One part joins gear, motor and fast shaft of a robot's tool joint to the wrist. Its rim is on show. Datum: the wrist's end face, z toward the tool.

- Wrist: bore 86 mm, twelve M4 threads on a 98 mm circle, and a 4 mm dowel standing out 7 mm at radius 49.
- Gear, greased: seated at z 16 by its 74 mm bore, twelve M3 screws on an 84 mm circle through a 13 mm ring.
- Shaft: two 25 x 37 x 7 bearings, a 25 x 32 x 4 oil seal between.
- Stator with keyway: 72 mm, core z 0 to 10, coils 3 mm longer each end plus 2 mm of air.
- Rotor: a cup that turns round the bearings' hub, 43.2 mm bore, floor at z −1.6.
- Brake: 72 mm spigot, four M3 screws on a 79 mm circle through 24.5 mm of brake and rear cap, seated at z −9.
- Loads: 98 N across at z 196, 41 N m about the axis.
- 600 a year.

Gear, bearings and stator must all run true to one axis, so this is a turned part, worked from both sides, with holes and screw bays milled afterwards. Aluminium 6061 keeps it light at the end of the arm and leads the motor's heat into the wrist. The visible rim is painted.

The tool's load passes from gear to wrist through a solid flange, 106 mm across and 16 mm thick. The web inside carries only the fast shaft, so 2.2 mm is enough. It starts at z 15, 2 mm beyond the coils.

The hub holds the bearings at both ends, 14 mm between centres, with the seal pressed against a ledge between them. The outer rings also take retaining compound, as their 0.02 mm press is gone once the frame warms by some 47 K. At 42 mm across, the hub clears the rotor's cup by 0.6 mm all round. The stator stops on a 1 mm shoulder, and a radial M3 screw locks its keyway. A groove inside the gear's screws takes an O-ring against grease. The wrist's screws sit in bays open to the rim, so their heads stand only 0.5 mm above the gear's seat.

The part in build123d (millimetres):

```python
"""Frame 20T."""

import math
from types import SimpleNamespace as Sizes
from build123d import *

PITCH = {2: 0.4, 2.5: 0.45, 3: 0.5, 4: 0.7, 5: 0.8, 6: 1, 8: 1.25, 12: 1.75}
TAP_DRILL = {2.5: 2.05, 3: 2.5, 4: 3.3, 5: 4.2, 6: 5, 8: 6.8, 12: 10.2}
TAP_DEPTH = {2.5: 6, 3: 7, 4: 9, 5: 11, 6: 13, 8: 17, 12: 23.5}
CLEARANCE = {2.5: 2.9, 3: 3.4, 4: 4.5, 5: 5.5, 6: 6.6, 8: 9, 16: 18}
COUNTERBORE = {2.5: 5, 3: 6.2, 4: 7.6, 5: 9.5, 6: 10.6, 8: 13.5}
LENGTHS = (4, 5, 6, 8, 10, 12, 14, 16, 20, 25, 30, 35, 40, 45, 50)
ENGAGED = 1.5  # diameters of thread, at least, that a long screw has in aluminium
LEAD_IN = 0.5
REAM_STOCK = 0.2
PILOT_PLAY = 0.02
CASTING_PLAY = 0.07
BEARING_GRIP = 0.005
LIP_GRIP = 0.25
DOWEL_D = 4
DOWEL_DEPTH = 6
GEAR_SPIGOT = 1.2
BRAKE_SPIGOT = 3
COIL_GAP, STATOR_LEDGE = 2, 1  # air between the coil ends and earthed metal; the shoulder that the stator's core stops on
GEAR_GROOVE = (1.6, 0.75)
TRACK_CONE = 1.5
SEAL_LEDGE, SEAL_SUNK = 1.2, 0.5  # the shoulder that the frame's oil seal is pressed against, and the room in front of the seal
CAP_DEPTH = 13.5
DUST_GAP = 0.15  # between the encoder disc's hub and the dust seal's lip, which has no grease to run on
PLATE_RECESS = 2
PLATE_SUNK = 0.2
TUBE_DRAFT = math.tan(math.radians(0.5))
BELL_WALL = 3
BELL_PLAY = 0.5
LOCK_THREAD = 3
LOCK_LENGTH = 6
NOTCH = {4: 9.5, 6: 12.7, 8: 15.9}  # width of the bays for a frame's screw heads
BOARD_WIDTH = 19


def actuator(**given):
    """The sizes of one actuator, with the heights that follow from its gear, motor and brake."""
    a = Sizes(**given)
    a.output = a.flange_t + a.gear_length
    a.ring_top = a.flange_t + a.ring_t
    a.web = a.flange_t + GEAR_SPIGOT - a.web_t
    a.core_top = a.web - COIL_GAP - a.end_turns
    a.core_end = a.core_top - a.stack
    a.hub_r, a.hub_top, a.hub_end = a.bearing_r + 2.5, a.flange_t + 4, a.core_end - 1
    a.brake_top = a.core_end - max(6, a.end_turns + COIL_GAP)
    a.frame_end = a.brake_top - BRAKE_SPIGOT
    a.brake_end = a.frame_end - a.brake_length
    a.rear = a.brake_end - CAP_DEPTH
    a.race_r = a.shaft_r + 1.9
    a.seal_z = a.hub_top - a.bearing_w - SEAL_SUNK - a.seal_w
    a.neck_top, a.skirt_end = a.output - PLATE_RECESS - 0.5, a.output - PLATE_RECESS - a.seal_w
    a.wave_circle, a.nipple_circle = a.shaft_r + a.wave_screw, a.wave_r - 3
    a.collar_r, a.collar_top = a.wave_circle + a.wave_screw + 0.25, a.skirt_end - 0.5 - 2 * a.wave_screw
    a.collar_end = max(a.hub_top + 0.5, a.collar_top - 1.5 * a.wave_screw - 1)
    a.flat_end, a.disc_shoulder = a.brake_top - TRACK_CONE - 0.5, a.brake_end - 0.5
    a.cap_circle = (a.stator_r + a.body_r) / 2
    a.wave_low = a.output - PLATE_RECESS - 1 - round(a.gear_length / 3)
    a.lining_r = a.stator_r - 12
    a.socket_circle = a.stator_r - 5.5
    a.board_circle = a.shaft_r + 1 + BOARD_WIDTH / 2
    a.groove_circle, a.dust_lip_r, a.disc_r, a.dust_seal_r = a.output_r + 2.5, a.shaft_r + 2.5, a.shaft_r + 7.5, a.seal_r + 2.5
    a.disc_hub_r = a.dust_lip_r - LIP_GRIP - DUST_GAP
    a.plate_top, a.taper = a.output - PLATE_SUNK, (a.output - a.rear) * TUBE_DRAFT
    a.tube_r, a.tube_collar_r, a.bell_bore_r = a.bore_r - 0.5, a.seal_r - 2, a.way_r + BELL_WALL + BELL_PLAY
    return a


SIZE_20 = actuator(
    size=20, gear_r=45, gear_length=19, ring_t=13, gear_circle=42, gear_screw=3, ring_count=12, wave_r=25, wave_screw=2.5,
    output_r=36, output_circle=30.7, output_screw=4, output_count=8, flange_r=53, flange_t=16, mount_circle=49, mount_screw=4,
    body_r=43, web_t=2.2, stator_r=36, rotor_r=25.6, stack=10, end_turns=3, brake_length=11, cap_screw=3,
    shaft_r=12.5, bore_r=10.5, way_r=8.5, bell=9, bearing=6805, bearing_r=18.5, bearing_w=7, seal_r=16, seal_w=4,
    tie_x=29, torque=0.66, amps=1.4, wire="AWG24", brake_torque=0.8, gear_g=520, motor_g=260, brake_g=330, bearing_g=22)


def polar(radius, angle):
    return radius * math.cos(math.radians(angle)), radius * math.sin(math.radians(angle))


def bolt_circle(radius, count):
    return [polar(radius, 360 * (k + 0.5) / count) for k in range(count)]


def level(z):
    return Plane.XY.offset(z)


def underside(z):
    return Plane((0, 0, z), (1, 0, 0), (0, 0, -1))


def chamfered(corners):
    """A closed (radius, z) profile; a third number chamfers that corner."""
    points = []
    for k, (r, z, *chamfer_size) in enumerate(corners):
        if not chamfer_size:
            points.append((r, z))
            continue
        for other in (corners[k - 1], corners[(k + 1) % len(corners)]):
            share = chamfer_size[0] / math.dist((r, z), other[:2])
            points.append((r + (other[0] - r) * share, z + (other[1] - z) * share))
    return points


def turned(corners, on=Plane.XY):
    """The profile revolved about the plane's normal."""
    with BuildPart() as part:
        with BuildSketch(Plane.XZ):
            with BuildLine():
                Polyline(*chamfered(corners), close=True)
            make_face()
        revolve(axis=Axis.Z)
    return on.location * part.part


def sleeve(inner, outer, z0, z1, on=Plane.XY):
    return turned([(inner, z0), (outer, z0), (outer, z1), (inner, z1)], on)


def holes(face, spots, d, depth, thread=0, thread_depth=0, sink=None, ream=False, through=True, tip=0, countersink=0):
    """A pattern of like holes, down from a face; sink is a counterbore's (diameter, depth)."""
    return Sizes(face=face, spots=spots, d=d, depth=depth, thread=thread, thread_depth=thread_depth, sink=sink, ream=ream, through=through, tip=tip, countersink=countersink)


def tapped(face, spots, m, through=0, sink=None, depth=0):
    if through:
        return holes(face, spots, TAP_DRILL[m], through, m, through, sink)
    depth = depth or TAP_DEPTH[m]
    return holes(face, spots, TAP_DRILL[m], depth + 2 * PITCH[m], m, depth, sink, through=False)


def tapped_for(face, spots, m, grip):
    """Blind threads for the shortest screw that engages well under so much grip."""
    engaged = min(n for n in LENGTHS if n >= grip + ENGAGED * m) - grip
    return tapped(face, spots, m, depth=engaged + math.ceil(3 * PITCH[m]) / 2)


def cleared(face, spots, m, depth, sunk=0):
    return holes(face, spots, CLEARANCE[m], depth, sink=(COUNTERBORE[m], sunk) if sunk else None)


def drill(*patterns):
    """Cuts hole patterns into the part that is being built."""
    tools = []
    for h in patterns:
        steps = [step for step in (h.sink, (h.thread, h.thread_depth)) if step and step[0]]
        if h.depth > h.thread_depth:
            steps.append((h.d, h.depth))
        if h.ream and not (h.through or h.tip):
            steps.append((round(h.d - REAM_STOCK, 1), h.depth + 1))
        corners, z = [(0, 0)], 0
        for d, depth in steps:
            corners += [(d / 2, z), (d / 2, -depth)]
            z = -depth
        if h.countersink:
            corners[1:2] = [(h.countersink / 2, 0), (h.d / 2, (h.d - h.countersink) / 2)]
        tool = turned([*corners, (0, z - h.tip)])
        tools += [h.face.location * Pos(spot) * tool for spot in h.spots]
    add(tools, mode=Mode.SUBTRACT)


def frame_profile(a):
    body, deck = a.body_r - CASTING_PLAY, a.flange_t + GEAR_SPIGOT
    seat, front, back = a.bearing_r - 2 * BEARING_GRIP, a.hub_top - a.bearing_w, a.hub_end + a.bearing_w
    return [(body, a.frame_end, LEAD_IN), (body, 0), (a.flange_r, 0, LEAD_IN), (a.flange_r, a.flange_t, LEAD_IN),
            (a.output_r + 1 - PILOT_PLAY, a.flange_t), (a.output_r + 1 - PILOT_PLAY, deck, 0.3), (a.hub_r, deck), (a.hub_r, a.hub_top),
            (seat, a.hub_top, 0.3), (seat, front), (a.seal_r, front, 0.3), (a.seal_r, a.seal_z), (a.seal_r - SEAL_LEDGE, a.seal_z),
            (a.seal_r - SEAL_LEDGE, back), (seat, back), (seat, a.hub_end, 0.3),
            (a.hub_r, a.hub_end), (a.hub_r, a.web), (a.stator_r - STATOR_LEDGE, a.web), (a.stator_r - STATOR_LEDGE, a.core_top),
            (a.stator_r, a.core_top), (a.stator_r, a.frame_end, LEAD_IN)]


def notch_floor(a):
    return a.flange_t - a.mount_screw + 0.5


def lock_seat(a, radius):
    """A face across the stator's lock screw."""
    return Plane((radius, 0, a.core_end + 3.5), (0, 1, 0), (1, 0, 0))


def frame_holes(a):
    """The dowel's hole is blind, so that the dowel is captive."""
    rim = a.flange_r if lock_seat(a, 0).origin.Z > 0 else a.body_r
    wall = rim - a.stator_r + 0.5
    sink = (CLEARANCE[LOCK_THREAD], wall - LOCK_LENGTH - 2) if wall > 2 * LOCK_LENGTH else None
    return {"mount": cleared(level(notch_floor(a)), bolt_circle(a.mount_circle, a.ring_count), a.mount_screw, notch_floor(a)),
            "dowel": holes(underside(0), [(-a.mount_circle, 0)], DOWEL_D, DOWEL_DEPTH + 2, ream=True, through=False, tip=1.1),
            "gear": tapped_for(level(a.flange_t), gear_holes(a).spots, a.gear_screw, gear_holes(a).depth),
            "cap": tapped_for(underside(a.frame_end), bolt_circle(a.cap_circle, 4), a.cap_screw, a.frame_end - a.rear),
            "lock": tapped(lock_seat(a, rim), [(0, 0)], LOCK_THREAD, wall, sink)}


def gear_holes(a):
    spots = [polar(a.gear_circle, 360 * k / a.ring_count) for k in range(a.ring_count)]
    return cleared(level(a.ring_top), spots, a.gear_screw, a.ring_top - a.flange_t)


a = SIZE_20

with BuildPart() as part:
    add(turned(frame_profile(a)))
    with BuildSketch(level(notch_floor(a))):
        with PolarLocations(a.flange_r + 5, a.ring_count, 180 / a.ring_count):
            SlotCenterToCenter(2 * (a.flange_r + 5 - a.mount_circle), NOTCH[a.mount_screw])
    extrude(amount=a.mount_screw, mode=Mode.SUBTRACT)
    width, depth = GEAR_GROOVE
    add(sleeve(a.groove_circle - width / 2, a.groove_circle + width / 2, a.flange_t - depth, a.flange_t), mode=Mode.SUBTRACT)
    drill(*frame_holes(a).values())

result = part.part
```
